Please design the belly cover that carries a drone's video transmitter; 120 a year.

Datum: x aft, y right, z up from the belly's outer face. The opening runs from x 384 to 494 and y −268 to −151, with 2 mm corners. Behind it a flat ledge, 7 mm wide all round, faces down at z 1.1; it can be drilled to suit and is thick enough for screws.

On the inside goes the transmitter, 56 × 40 × 12 mm, 45 g, which gives off up to 5 W. On the outside, centred at (457, −237), goes a flat 1.2 GHz aerial under a clear blister. A 1.2 mm lead joins the two; the transmitter's supply and video leads run on into the body. The aerial must radiate freely, inward as well.

Landing shock is 43 g. The cover should lie flush and stay flat in sun and airstream, and it comes off for service.

The cover must be transparent to radio, so metal and carbon are out. Next to a 5 W transmitter and in the sun it must also stay flat. Phenolic laminate does both in thin sheet.

It is a flat piece, cut by laser from 1 mm sheet, which fills the depth to the ledge and ends flush within 0.1 mm. The outline is 0.4 mm inside the opening all round: 109.2 × 116.2 mm.

The shock load is only 0.07 kg × 420 m/s² = 29 N. The number of screws follows from flatness instead. Sixteen screws of 2.2 mm, five to a side, stand 26 to 28 mm apart, so a thin edge can't lift in the airstream. Their holes are 2.6 mm and lie on the middle of the ledge.

One 5 mm hole under the aerial passes its lead. Transmitter, aerial and blister are bonded on, so the cover comes away as one unit once the transmitter's supply and video leads are unplugged.

CAD program (build123d, mm):

```python
"""Radio panel. x and y are the brief's; z = 0 is the panel's outer face, which sits at the brief's z 0.1."""

from build123d import *

SKIN = 1
CORNER_R = 2
SEAM = 0.4
RADIO_PANEL = (384, 494, -268, -151)
RADIO_SCREW_EDGE, RADIO_SCREWS_A_SIDE = 3.5, 5
BLISTER = (428, 486, -255, -219)
CLEARANCE = {2: 2.4, 2.2: 2.6, 2.5: 2.9, 3: 3.4}


def radio_screws():
    x0, x1, y0, y1 = grown(RADIO_PANEL, -RADIO_SCREW_EDGE)
    last = RADIO_SCREWS_A_SIDE - 1
    return [(x0 + (x1 - x0) * i / last, y0 + (y1 - y0) * j / last) for i in range(last + 1) for j in range(last + 1) if {i, j} & {0, last}]


def grown(box, by):
    return box[0] - by, box[1] + by, box[2] - by, box[3] + by


def middle_of(box):
    return (box[0] + box[1]) / 2, (box[2] + box[3]) / 2


def oblong(box, radius=0):
    with BuildSketch() as sketch:
        with Locations(middle_of(box)):
            Rectangle(box[1] - box[0], box[3] - box[2])
        if radius:
            fillet(sketch.vertices(), radius)
    return sketch.sketch


def disc(at, diameter):
    with BuildSketch() as sketch:
        with Locations(at):
            Circle(diameter / 2)
    return sketch.sketch


with BuildPart() as panel:
    with BuildSketch():
        add(oblong(grown(RADIO_PANEL, -SEAM), CORNER_R))
        add(disc(middle_of(BLISTER), 5), mode=Mode.SUBTRACT)
        with Locations(*radio_screws()):
            Circle(CLEARANCE[2.2] / 2, mode=Mode.SUBTRACT)
    extrude(amount=SKIN)

result = panel.part
```
